- Carries one foot of a 125 kg electric motor at the right height on a machine bed, so that motor and pump shafts line up.
- Below: a milled bed pad with an M12 thread, flat for at least 33 mm each way from the thread's centre.
- Above: the motor's foot, with a 14.5 mm hole on the same centre; the foot reaches at least 21 mm each way from it.
- The pump's shaft is 214 mm above the pads; the motor's shaft is 160 mm above its feet.
- An M12 stud passes from pad to foot and clamps the stack.
- Load: a quarter of the motor's weight, 307 N, and 195 N from 99 N·m of torque across feet 254 mm apart, besides the stud's clamping.
- Unheated, wet shed.
- Four per machine, 600 a year.

The height follows from the two shafts: 214 − 160 = 54 mm. The load is about 500 N, so strength decides nothing; what matters is a stiff, flat stack under the stud.

I use a solid block of mild steel, sawn from 60 mm square bar with 1 mm to spare, then milled to length and painted. Stock bar needs no pattern or welding, and only the two ends have to be true. At 60 mm square the block reaches 30 mm from the stud, inside the pad's 33 mm and past the 21 mm edge of the foot, so the foot is carried right out to that edge.

One 13 mm hole goes straight through. It gives the M12 stud 0.5 mm all round, and the thread stays in the bed.

The part in FreeCAD (millimetres):

```python
"""Motor block."""

import FreeCAD as App
import Part
from FreeCAD import Vector

BLOCK_H = 54
BLOCK_W = 60
BORE_D = 13

block = Part.makeBox(BLOCK_W, BLOCK_W, BLOCK_H, Vector(-BLOCK_W / 2, -BLOCK_W / 2, 0))
bore = Part.makeCylinder(BORE_D / 2, BLOCK_H + 2, Vector(0, 0, -1))

result = block.cut(bore)
Part.show(result)
```
